Lower half of a folding propeller's hub, bolted on a drone's motor. Datum: the rotor axis on the motor's flat top; x along the blades.

- Motor: four M3 threads on a 25 mm circle, on the x and y axes. A round shaft head, 12.94 mm across and 2 mm high, stands in the middle and centres the hub.
- Blades: two, each on a 6 × 16 mm steel pin at x = ±28. A blade's eye is 24 mm across and 8 mm thick. With two 0.5 mm washers and a spring pressed to 0.5 mm, the stack is 9.5 mm high.
- An upper plate closes the hub and holds the pins' other ends equally deep.
- Each blade pulls outward with 1,700 N at full speed, shared by both plates.
- The blades fold by hand, at least 90° either way.
- 480 a year.

Each pin end passes 850 N into this plate. In a pocket 3.35 mm deep, the pin's chamfered end leaves about 2.7 mm of contact: 850 / (6 × 2.7) = 52 MPa, comfortable for 7075-T6, and the hub is milled from it.

The plate is 4.5 mm thick, so 1.15 mm remains under each pocket. That floor keeps the pin captive without a clip. The outline is a 76 × 20 mm bar with round ends, leaving 7 mm of metal round each pin, and short cross arms for the two side screws.

A cross-shaped spacer, 9.5 mm high, is milled in one piece with the plate. The screws clamp through it, so the spring's squeeze depends on height and not on how hard they are tightened. The spacer's arms are 6.4 mm wide and end 15.7 mm from the axis, 0.3 mm short of the blade eyes.

Underneath, a 13 mm recess, 2.5 mm deep with a chamfer, centres the hub on the shaft head.

The model, in CadQuery:

```python
"""Hub base."""

import cadquery as cq

CLEAR = {2: 2.4, 2.5: 2.9, 3: 3.4, 4: 4.5, 5: 5.5}
SHAFT_HEAD = 13
HUB_BOLTS, PIVOT_X, PIVOT_D, PIVOT_L = 25, 28, 6, 16
HUB_W = 20
HUB_ARM_W = 10
HUB_BASE_T = 4.5
SPACER_W = 6.4
BLADE_ROOT_T = 8
WASHER_T = 0.5
SPRING_GAP = 0.5
HUB_GAP = 2 * WASHER_T + BLADE_ROOT_T + SPRING_GAP


def hub_cross(z, length, width, arm, height):
    plane = cq.Workplane("XY", origin=(0, 0, z))
    return (
        plane.slot2D(length + width, width)
        .extrude(height)
        .union(plane.slot2D(HUB_BOLTS + arm, arm, 90).extrude(height))
        .edges("|Z")
        .filter(lambda e: abs(abs(e.Center().x) - arm / 2) < 0.01 and abs(abs(e.Center().y) - width / 2) < 0.01)
        .fillet(2.2)
    )


PIN_DEPTH = (PIVOT_L - HUB_GAP) / 2 + 0.1
PIVOT_SPOTS = [(-PIVOT_X, 0), (PIVOT_X, 0)]

hub = hub_cross(0, 2 * PIVOT_X, HUB_W, HUB_ARM_W, HUB_BASE_T)
hub = hub.union(hub_cross(HUB_BASE_T, HUB_BOLTS, SPACER_W, SPACER_W, HUB_GAP))  # spacer between the blades, and their stop
hub = hub.faces("<Z").workplane(origin=(0, 0, 0)).hole(SHAFT_HEAD, 2.5)
hub = hub.faces("<Z").edges("%CIRCLE").edges(cq.selectors.NearestToPointSelector((0, 0, 0))).chamfer(0.4)
hub = hub.faces(">Z").workplane(origin=(0, 0, 0)).polarArray(HUB_BOLTS / 2, 0, 360, 4).hole(CLEAR[3])
hub = (
    hub.faces(">Z")
    .workplane(offset=-HUB_GAP, origin=(0, 0, 0))
    .pushPoints(PIVOT_SPOTS)
    .hole(PIVOT_D + 0.05, PIN_DEPTH)
)

result = hub
```
